- 500,000 needed a year.
- Carries 32 A from a circuit board, out through the wall of a sealed case, into a spring clip. It is one pole of a car charger's exchangeable module.
- Datum: the board's rear face; distances run toward the clip.
- Board: 1.6 mm thick, with a 5.2 mm plated hole; soldered on the far side.
- Case: a boss begins at 2.2 mm, with a bore of about 8.1 mm that holds an O-ring of 5 × 2 mm. A 5.6 mm hole then leads out, ending at 7 mm.
- Clip: two leaves made for a 5 mm pin, touching it from 17 to 29 mm. The pin slides in sideways.
- The clip drags with up to 18 N across the pin.
- Nothing may reach beyond 31 mm.

Current, seal and clip all want a smooth round bar of 5 mm, and copper of that size runs at only 32 / 19.6 = 1.6 A/mm². I cut it from copper wire and upset a collar in one blow, which wastes no metal. Silver plating keeps the contact resistance low.

The collar is 9 mm across and 2 mm thick. It seats on the board, sets the pin's depth and spreads the sideways load over the copper; 0.2 mm remains to the case's boss. The tail is 3.5 mm long, so 1.9 mm stands through the board for the solder.

The tip ends at 29 mm, level with the clip's far edge and 2 mm short of the limit. It has a 0.6 mm chamfer, which also helps it through the O-ring. The clip's 18 N acts about 23 mm from the board: 18 · 23 / 12.3 mm³ = 34 MPa, low for work-hardened copper.

The model, in build123d:

```python
"""Docking pin. Z = 0 is the board's rear face, and the clip lies toward -Z.

PIN_TIP_Z and POWER_Z are the heights of the tip and of that face above the wall that the charger hangs on.
"""

from build123d import *

PIN_D = 5
PIN_TIP_Z = 6
COLLAR_D = 9
COLLAR_T = 2
PIN_TAIL = 3.5
POWER_Z = 35


def pin_profile():
    r, tip = PIN_D / 2, PIN_TIP_Z - POWER_Z
    return [(0, tip), (r - 0.6, tip), (r, tip + 0.6), (r, -COLLAR_T), (COLLAR_D / 2, -COLLAR_T), (COLLAR_D / 2, 0), (r, 0), (r, PIN_TAIL), (0, PIN_TAIL)]


with BuildPart() as pin:
    with BuildSketch(Plane.XZ):
        Polygon(*pin_profile(), align=None)
    revolve()

result = pin.part
```
